Design an outdoor quadcopter's deck, under its canopy. From the centre of the rotors, x sideways and y aft in mm: four arm brackets stand below, pivots at (±73.5, ±111), arms 35° off the x axis toward the nearer end, with M2.5 threads 18 and 38 inboard of each pivot, 9.5 either side. Each pushes 170 N in plane. M3: posts (±28, −97), (±35.5, ±32), (±24, 100); covers (±34.5, −119), (±37.5, 0), (±32.5, 121), (±28, −105), (±35.5, ±58); receiver (±20, 80). M2: radio (±15, −84), (±15, −44), shedding 5 W; antennas (±18, −104); recorder (±12, 124), (±12, 138). A 0.15 kg camera unit hangs on rubber balls with 5.5 mm necks at (±19, −159), (±19, −137), and M2.5 safety posts at (±19.5, −148). Cables or air pass near y −126, ±34 and 104. The covers, 83 wide, narrow to 58 at y −170.5 and 148. Yearly need: 200.

The deck ties the four brackets together, carries the avionics and cools the radio. A flat sheet does all three. I use 6061, 2 mm thick, laser-cut and anodised; plastic would not carry the radio's 5 W away. Stock sheet is 2 mm, not 1.9: what stands on the deck sits 0.1 mm higher for it, which does no harm.

The outline follows the covers from nose to tail. It is 83 mm wide along the middle and narrows to 58 mm at both ends. Four ears, 27 mm wide, reach over the brackets, with 4 mm from each screw's centre to the ear's side. At 170 N the section through two screw holes sees about 4 MPa.

Four windows let cables and air through: 24 × 14 mm at the nose, two of 34 × 9 mm at y ±34, and 30 × 10 mm near the tail. Their corners have 3.5 mm radii, but these lie in the plane of the sheet and don't spare the cables: a laser leaves the cut edges square, and the rotors' shaking can wear a cable through on them, control leads included. So the windows' edges are rounded by 0.3 mm on both faces, before anodising. Each cable also needs a sleeve where it passes, which I ask of the cables' designer: 15 mm of heat-shrink tube, centred on the sheet. The windows have room for it.

The camera's balls snap into 5.5 mm holes, and the safety posts bolt between them. Square edges can cut the rubber, so the balls' holes have the same 0.3 mm rounding on both faces.

The model, in build123d:

```python
"""Upper plate."""

import functools
import math
from build123d import *

PLATE = 2  # stock sheet
BODY_HALF, END_HALF, END_R = 41.5, 29, 6
NOSE_Y = -170.5
TAIL_Y = 148
EAR_HALF, EAR_TIP, EAR_R, EAR_ROOT_R = 13.5, -13, 4, 8  # along the arm, from its pivot
M2_FREE, M25_FREE, M3_FREE = 2.4, 2.9, 3.4
STANDOFFS = [(s * x, y) for x, y in ((28, -97), (35.5, -32), (35.5, 32), (24, 100)) for s in (1, -1)]
SIDE_SCREW_X = 37.5
CANOPY_SCREWS = [(s * x, y) for x, y in ((34.5, -119), (SIDE_SCREW_X, 0), (32.5, 121)) for s in (1, -1)]
FAIRING_SCREWS = [(s * x, y) for x, y in ((28, -105), (35.5, -58), (35.5, 58)) for s in (1, -1)]
UPPER_WINDOWS = [(0, -126, 24, 14), (0, -34, 34, 9), (0, 34, 34, 9), (0, 104, 30, 10)]  # ways for air and cables: x, y, width, length
WINDOW_R = 3.5
EDGE_R = 0.3  # on both faces, before anodising, where cables pass and the balls sit
PIVOT_X, PIVOT_Y, PIVOT_Z = 73.5, 111, 107
SWEEP = 35
HEADINGS = (-SWEEP, 180 + SWEEP, 180 - SWEEP, SWEEP)  # front left, front right, rear right, rear left
BRACKET_SCREWS = [(x, y) for x in (-18, -38) for y in (9.5, -9.5)]
YAW_Y = -148
DAMPERS, DAMPER_NECK = [(x, YAW_Y + y) for x in (19, -19) for y in (-11, 11)], 5.5
KEEPERS = [(19.5, YAW_Y), (-19.5, YAW_Y)]
RECEIVER_Y = 80
STAND_SCREW = 20
RADIO_Y = -64
RADIO_SCREWS = (30, 40)
RECORDER_Y = TAIL_Y - 17
RECORDER_SCREWS = (24, 14)
ANTENNAS = [(18, -104), (-18, -104)]


def polar(radius, angle):
    return radius * math.cos(math.radians(angle)), radius * math.sin(math.radians(angle))


def contour(corners, plane=Plane.XY):
    """A closed outline through corners (x, y) or (x, y, radius)."""
    with BuildSketch(plane) as sketch:
        Polygon(*[corner[:2] for corner in corners], align=None)
        for x, y, *radius in corners:
            if radius and radius[0]:
                fillet(sketch.vertices().sort_by_distance((x, y, 0))[0], radius[0])
    return sketch.sketch


def both_sides(corners):
    return [*corners, *[(-x, *rest) for x, *rest in reversed(corners)]]


def rounded(size, radius, place=Pos()):
    with BuildSketch(Plane(place)) as outline:
        RectangleRounded(size[0], size[1], radius)
    return outline.sketch


HINGES = [Pos(math.copysign(PIVOT_X, polar(1, a)[0]), math.copysign(PIVOT_Y, polar(1, a)[1]), PIVOT_Z) * Rot(0, 0, a) for a in HEADINGS]


def at(place, x=0, y=0, z=0):
    return list((place * Pos(x, y, z)).position)


def on_ear(x, y, end=1):
    """A point of the rear left ear, given along and across its arm; end = -1 gives the front one."""
    u, v, _ = at(HINGES[3], x, y)
    return u, end * v


def ear_root(y):
    """Where the ear's edge at y meets the body's side."""
    return (BODY_HALF - on_ear(0, y)[0]) / math.cos(math.radians(SWEEP))


SHOULDER_Y = on_ear(ear_root(EAR_HALF), EAR_HALF)[1]
HINGE_HOLES = [tuple(at(hinge, x, y)[:2]) for hinge in HINGES for x, y in BRACKET_SCREWS]
STAND_HOLES = [(STAND_SCREW, RECEIVER_Y), (-STAND_SCREW, RECEIVER_Y)]


def four(size, y=0):
    return [(a * size[0] / 2, y + b * size[1] / 2) for a in (1, -1) for b in (1, -1)]


def ear_corners(end):
    corners = [(*on_ear(ear_root(-EAR_HALF), -EAR_HALF, end), EAR_ROOT_R), (*on_ear(EAR_TIP, -EAR_HALF, end), EAR_R),
               (*on_ear(EAR_TIP, EAR_HALF, end), EAR_R), (BODY_HALF, end * SHOULDER_Y, EAR_R / 2)]
    return corners[::end]


@functools.cache
def upper_outline():
    return contour(both_sides([(END_HALF, NOSE_Y, END_R), *ear_corners(-1), *ear_corners(1), (END_HALF, TAIL_Y, END_R)]))


UPPER_HOLES = {M2_FREE: four(RADIO_SCREWS, RADIO_Y) + four(RECORDER_SCREWS, RECORDER_Y) + ANTENNAS, M25_FREE: HINGE_HOLES + KEEPERS,
               M3_FREE: STANDOFFS + CANOPY_SCREWS + FAIRING_SCREWS + STAND_HOLES, DAMPER_NECK: DAMPERS}


def plate_windows(windows):
    return [rounded(size, WINDOW_R, Pos(x, y)) for x, y, *size in windows]


outline = upper_outline()
holes = UPPER_HOLES
openings = plate_windows(UPPER_WINDOWS)

with BuildPart() as plate:
    extrude(outline, PLATE)
    for diameter, places in holes.items():
        with Locations(*places):
            Hole(diameter / 2)
    for opening in openings:
        extrude(opening, PLATE, mode=Mode.SUBTRACT)
    rims = [wire for face in plate.faces().filter_by(Axis.Z) for wire in face.inner_wires() if wire.length > 4 * M3_FREE]  # all but the screws' holes
    fillet([edge for rim in rims for edge in rim.edges()], EDGE_R)

result = plate.part
```
